Design the top of a welded, splash-proof (IP54) wall cabinet, 3,000 a year; it also forms the upper edge of the door opening. Measure back from the closed door's face, down from the cabinet's top and sideways from its middle. The body below is 400 mm wide outside, ends 200 back and 1.2 down, and has front faces 21.5 back. At the front it leaves room for the roof: its lands, and its front faces up to 181 from the middle, stop 21 down; the rest of these faces stops 18.6 down, and above that the body's sides start 23.9 back. The opening is 354 wide and starts 21 down; along it a 10 mm wide foam strip on the door must meet a flat land 5.5 back, level with the lands on the body's sides, which reach 186 from the middle. The door is 392 wide, and its top flange lies 2 down and reaches 14 back, as do its side flanges. It swings 110 degrees about an upright axis 189.4 to the right and 11.3 back. Water that gets past the flange must run off without reaching the seal.

The roof needs a seal land in front, a drain behind it and a weldable edge all round, and one bent sheet gives all three. I use 1.2 mm DC01, laser cut, with three bends of 1.2 mm inside radius, and powder coat it after welding.

From the top the sheet turns down at 21.5 back, runs forward at the opening's edge, and turns up 9 mm at 5.5 back. That upturned strip is the land for the foam. Behind it lies a trough 14.8 mm wide and 7.8 deep, under the end of the door's flange, so water drips into it instead of onto the seal.

The trough must empty and the door must swing, so the lip stops short of the sides: at 186 mm from the middle in front, level with the side lands, and at 181 behind the hinge axis. The full 400 mm width remains in the top, whose side and rear edges melt into the weld seams and are ground flush. The front corners need TIG welding with filler: a 1.2 mm slot is open there between the roof's front face and each side of the body, and the lip's bend leaves a groove 2.4 mm deep across the top of each side land. Both must be filled and the lands ground flat, or water gets in through the slot and under the foam.

The model, in OpenSCAD:

```openscad
// Roof. x right, y back from the closed door's face, z up from the cabinet's mid-height, 300 below its top.

$fn = 96;

WIDTH = 400;
HEIGHT = 600;
DEPTH = 200;
SHEET = 1.2;  // also its inside bend radius
// gutter and sealing lip
OPEN_W = 354;
OPEN_H = 558;
LIP_END = 362;
RETURN = 9;
LIP_Y = 5.5;
FACE_Y = 21.5;
EYE = 5.2;
BODY_LEAF = 2;
HINGE_Y = LIP_Y + SHEET + BODY_LEAF + EYE / 2;
eps = 0.01;

function unit(v) = v / norm(v);
function left(v) = [-v.y, v.x];

// One side of a line with rounded square corners, d to the left of it.
function side(middle, radius, d) =
    let (last = len(middle) - 1, steps = $fn / 4)
    [
        middle[0] + d * left(unit(middle[1] - middle[0])),
        for (i = [1 : last - 1])
            let (
                a = unit(middle[i] - middle[i - 1]),
                b = unit(middle[i + 1] - middle[i]),
                centre = middle[i] + radius * (b - a),
                r = radius - cross(a, b) * d
            )
            for (k = [0 : steps])
                let (t = 90 * k / steps)
                centre + r * (a * sin(t) - b * cos(t)),
        middle[last] + d * left(unit(middle[last] - middle[last - 1]))
    ];

// Section of a bent sheet about its middle line.
module folded(middle, thickness, radius) {
    one = side(middle, radius + thickness / 2, thickness / 2);
    other = side(middle, radius + thickness / 2, -thickness / 2);
    polygon(concat(one, [for (i = [len(other) - 1 : -1 : 0]) other[i]]));
}

// Middle line from the sealing return over lip and front flange to the cabinet's top.
function gutter(opening, outside) =
    let (
        lip = (opening + SHEET) / 2,
        wall = (outside - SHEET) / 2,
        front = LIP_Y + SHEET / 2,
        face = FACE_Y + SHEET / 2
    )
    [[opening / 2 + RETURN, front], [lip, front], [lip, face], [wall, face]];

module roof() {
    difference() {
        rotate([90, 0, 90])
            linear_extrude(WIDTH, center = true)
                folded(
                    concat([for (p = gutter(OPEN_H, HEIGHT)) [p.y, p.x]],
                           [[DEPTH, (HEIGHT - SHEET) / 2]]),
                    SHEET, SHEET);

        // the lip ends short: the gutter drains, and the door's flange swings past
        for (x = [-WIDTH / 2, WIDTH / 2])
            translate([x, 0, 0]) {
                // stays just clear of the front flange
                cube([WIDTH - OPEN_W - 2 * RETURN, 2 * (FACE_Y - eps), HEIGHT], center = true);
                translate([0, FACE_Y, 0])
                    cube([WIDTH - LIP_END, 2 * (FACE_Y - HINGE_Y), OPEN_H + 4 * SHEET], center = true);
            }
    }
}

roof();
```
